When a robot's turning table overruns, a swinging finger under it strikes a fixed lug. This part hangs the finger from the table and catches it.

Datum: the seat in the table and its centre, depths measured downward.

- Seat: a pocket 204.4 × 64.4 mm, corners R26, 6 mm deep, with M16 threads 84 mm either side of centre along its length.
- Finger: 32 mm thick, hung on a 25 mm pin across the seat's width, 48 mm below the seat. Its head has a radius of 33 mm.
- The finger swings 21° each way along the seat's length. There its shoulders must land: each is R10, centred 50 mm out and 6.5 mm above the pin.
- Load: 33 kN at the finger's tip, 160 mm below the pin; up to 80 kN once, without lasting bend.
- Room: 150 mm below the seat. On one long side a gearbox flange stands 35 mm from the seat's centreline, 9 to 44 mm below the seat. It shuts in the pin's head, which is 32 mm across and 2.5 mm thick.
- Oil and scale about. 1,500 needed yearly.

The finger works as a lever. At 33 kN its shoulder presses up with 33 × 160/44 = 120 kN, and the pin pulls down about as hard. A solid block keeps these forces inside one piece, so I mill it from C45: 204 × 64 × 82 mm, with R26 ends that drop into the seat.

One slot, 134 × 33 mm, leaves a 14 mm floor backed by the table. That floor is 34 mm above the pin. It clears the finger's head by 1 mm and meets the shoulder at 21°.

The two cheeks are 15.5 mm each. At 33 kN the pin bears on them with about 125,000/(25 × 31) = 161 MPa. The overrun brings this to some 390 MPa, which is local pressure in the reamed hole.

Two M16 screws hold the block, with heads sunk to leave a 48 mm grip. The overrun tries to lift one end with 80 × 208/186 = 89 kN, below a preload of about 120 kN.

CAD program (build123d, mm):

```python
"""Stop fork, drawn upside down: z = 0 on its seat in the table, and +z points down on the robot."""

import math
from collections import namedtuple
from build123d import *

STOCK = 4
LEAD = 0.5
PITCH = {4: 0.7, 5: 0.8, 6: 1, 8: 1.25, 10: 1.5, 12: 1.75, 16: 2, 20: 2.5, 24: 2}
CLEAR = {4: 4.5, 5: 5.5, 6: 6.6, 8: 9, 10: 11, 12: 13.5, 16: 17.5, 20: 22}
SINK = {5: 10, 6: 11, 8: 15, 10: 18, 12: 20, 16: 26, 20: 33}
TABLE_LOW = 358
DOG_X = 295
DOG_Z = 316
DOG_T = 32
DOG_PIN = 25
FORK_L, FORK_W, FORK_H, FORK_FLOOR, FORK_SUNK = 204, 64, 82, 14, 6


def facing(way, x=0, y=0, z=0, turn=0):
    """The plane through a point that looks along an axis."""
    normal = Vector(*[(way[1] == axis) * (1 if way[0] == "+" else -1) for axis in "XYZ"])
    across = Vector(0, 1, 0) if way[1] == "X" else Vector(1, 0, 0)
    return Plane((x, y, z), across.rotate(Axis((0, 0, 0), normal), turn), normal)


def grid(xs, ys):
    return [(x, y) for x in xs for y in ys]


def outline(corners):
    """A face from corners (x, y) or (x, y, radius)."""
    runs = []
    for before, here, after in zip(corners[-1:] + corners[:-1], corners, corners[1:] + corners[:1]):
        p = Vector(*here[:2])
        if len(here) < 3:
            runs.append((p,))
            continue
        u, v = (Vector(*before[:2]) - p).normalized(), (Vector(*after[:2]) - p).normalized()
        half = math.acos(u.dot(v)) / 2
        leg, rise = here[2] / math.tan(half), here[2] / math.sin(half) - here[2]
        runs.append((p + u * leg, p + (u + v).normalized() * rise, p + v * leg))
    return joined(runs)


def joined(runs):
    """A face from points and three-point arcs, with lines between them."""
    edges = []
    for run, following in zip(runs, runs[1:] + runs[:1]):
        if len(run) == 3:
            edges.append(Edge.make_three_point_arc(*run))
        if (following[0] - run[-1]).length > 1e-6:
            edges.append(Edge.make_line(run[-1], following[0]))
    face = Face(Wire(edges))
    return face if face.normal_at().Z > 0 else -face


def oblong(w, h, r, x=0, y=0):
    return outline([(x - w / 2, y - h / 2, r), (x + w / 2, y - h / 2, r), (x + w / 2, y + h / 2, r), (x - w / 2, y + h / 2, r)])


def spun(profile, plane=Plane.XY):
    """The solid of a half section [(r, z), ...] about a plane's normal."""
    return plane.location * Solid.revolve(Plane.XZ * outline(profile), 360, Axis.Z)


def turned(profile, plane=Plane.XY, mode=Mode.ADD):
    revolve(plane.location * (Plane.XZ * outline(profile)), Axis(plane.origin, plane.z_dir), mode=mode)


Bore = namedtuple("Bore", "plane d depth island over lead", defaults=(0, 0, STOCK + 4, None))  # lead: depth of the chamfered mouth of a fit
Pocket = namedtuple("Pocket", "plane face depth over", defaults=(0, STOCK + 4))
Holes = namedtuple("Holes", "plane spots d depth thread sink over ream funnel", defaults=(0, None, 0, False, 0))  # funnel: a countersink of 90 degrees


def cleared(plane, spots, size, depth, sunk=None, **more):
    return Holes(plane, spots, CLEAR[size], depth, sink=None if sunk is None else (SINK[size], sunk), **more)


def tap_drill(size):
    return round(size - PITCH[size] + 0.01, 1)


def machine(features):
    """Cuts faces, seats, pockets and holes from the part that is being built."""
    for f in features:
        if isinstance(f, Bore):
            r, inner = f.d / 2, f.island / 2
            wall = [(r, f.over)] if f.lead is None or inner else [(r, -f.lead - LEAD), (r + LEAD, -f.lead), (r, -f.lead), (r, f.over)]
            core = [(inner, f.over)] if f.lead is None or not inner else [(inner, f.over), (inner, -f.lead), (inner - LEAD, -f.lead), (inner, -f.lead - LEAD)]
            turned([(inner, -f.depth), (r, -f.depth), *wall, *core], f.plane, Mode.SUBTRACT)
        elif isinstance(f, Holes):
            r, core = f.d / 2, (tap_drill(f.d) if f.thread else f.d) / 2
            shape = [(0, -f.depth - core * math.tan(math.radians(20))), (core, -f.depth)]
            shape += [(core, -f.thread), (r, -f.thread)] if f.thread else []
            mouth = [(r, r - f.funnel / 2), (f.funnel / 2, 0)] if f.funnel else [(r, f.over)]
            shape += [(r, -f.sink[1]), (f.sink[0] / 2, -f.sink[1]), (f.sink[0] / 2, f.over)] if f.sink else mouth
            hole = spun(shape + [(0, f.over)])
            add([f.plane.location * Pos(x, y) * hole for x, y in f.spots], mode=Mode.SUBTRACT)
        else:
            extrude(f.plane.offset(-f.depth) * f.face, f.depth + f.over, dir=f.plane.z_dir, mode=Mode.SUBTRACT)


FORK_SEAT, FORK_BOLTS = facing("-Z", DOG_X, 0, TABLE_LOW + FORK_SUNK, turn=90), grid((-84, 84), (0,))
FORK_OUTLINE, FORK_MOUTH, FORK_GRIP = oblong(FORK_L, FORK_W, 26), facing("+Z", z=FORK_H), 48
FORK_CUTS = [Pocket(FORK_MOUTH, oblong(134, DOG_T + 1, 9), FORK_H - FORK_FLOOR, over=1), cleared(FORK_MOUTH, FORK_BOLTS, 16, FORK_H + 1, sunk=FORK_H - FORK_GRIP),
             Holes(facing("+Y", 0, FORK_W / 2, FORK_SEAT.origin.Z - DOG_Z), [(0, 0)], DOG_PIN, FORK_W + 2, ream=True)]

with BuildPart() as part:
    extrude(FORK_OUTLINE, FORK_H)
    machine(FORK_CUTS)

result = part.part
```
